Cut lengths on a bench shear are set by sliding a back stop along a rail and reading a scale on the rail's side, from 2 to 150 mm, to the nearest millimetre; some customers also want eighths of an inch. The scale lies in a recess 153.2 mm long, 12.6 mm high and 0.8 mm deep, open at the rail's lower edge, with upper corners of 1.6 mm radius, and its zero must lie 1.6 mm from the recess's front end. The stop's carriage runs just below that lower edge, and its rear face is the pointer. Marks have to survive ten years of oily fingers and wiping; 1,000 a year.

Marks that must outlast ten years of wiping should be cut into the metal, so the rule is 304 stainless strip with laser-engraved ticks and figures. The same laser cuts the outline, so scale and ends agree. It is then polished.

The strip is 153 x 12.5 x 0.8 mm, which leaves 0.1 mm at the ends and top of the recess and brings it flush with the rail. Only the upper corners are rounded, to 1.5 mm; the lower edge is straight because the recess is open there.

Millimetre ticks start at that lower edge, right beside the carriage that points to them. They are 2.5 mm long, with 4 mm at the fives and 5 mm at the tens, so the odd millimetres past a ten can be counted at a glance. Eighths of an inch hang from the upper edge, and at least 2.5 mm separates the ticks of the two scales.

Without figures the fifteen tens all look alike, and 110 is easily taken for 120: a piece cut 10 mm wrong. So figures 2 mm high are engraved as deep as the ticks. 10 to 150 stand in the band between the scales, each just left of its tick's line; 150 is over 4 mm wide, and centred on its tick it would run off the strip, which ends 1.5 mm further on. 1 to 5 stand right of the inch ticks, below the eighths.

Each tick is 0.15 mm wide, fine against a 1 mm spacing, and 0.3 mm deep, leaving 0.5 mm of strip beneath. Zero is 1.5 mm from the front end.

The model, in build123d:

```python
"""Rule."""

from build123d import *

TICK_DEEP = 0.3
SCALE_L = 150
RULE_L = 153
RULE_W = 12.5
RULE_T = 0.8
RULE_R = 1.5
RULE_TICK = 0.15
FIGURE_SIZE = 2.8  # font size; Arial's figures are then 2 mm high
SCALE = [(mm, 0, 5 if mm % 10 == 0 else 4 if mm % 5 == 0 else 2.5) for mm in range(SCALE_L + 1)]
SCALE += [(k * IN / 8, RULE_W - (5 if k % 8 == 0 else 2.5), RULE_W) for k in range(int(8 * SCALE_L / IN) + 1)]
FIGURES = [(str(mm), mm - 0.3, 5.25, Align.MAX) for mm in range(10, SCALE_L + 1, 10)]  # left of the tick's line, between the scales
FIGURES += [(str(k), k * IN + 0.3, 7.75, Align.MIN) for k in range(1, int(SCALE_L / IN) + 1)]  # right of the inch tick, below the eighths
LOW = (Align.CENTER, Align.CENTER, Align.MIN)


def rule_outline(room=0):
    """About the scale's zero; the lower half lies outside the rail."""
    with BuildSketch() as outline:
        with Locations((SCALE_L / 2, 0)):
            RectangleRounded(RULE_L + 2 * room, 2 * (RULE_W + room), RULE_R + room)
    return outline.sketch


with BuildPart() as rule:
    extrude(rule_outline(), RULE_T)
    split(bisect_by=Plane.ZX)
    with BuildSketch(Plane.XY.offset(RULE_T)):
        for span in {tick[1:] for tick in SCALE}:
            with Locations([tick[:2] for tick in SCALE if tick[1:] == span]):
                Rectangle(RULE_TICK, span[1] - span[0], align=LOW[1:])
        for figure, x, y, side in FIGURES:
            with Locations((x, y)):
                Text(figure, FIGURE_SIZE, align=(side, Align.MIN))
    extrude(amount=-TICK_DEEP, mode=Mode.SUBTRACT)

result = rule.part
```
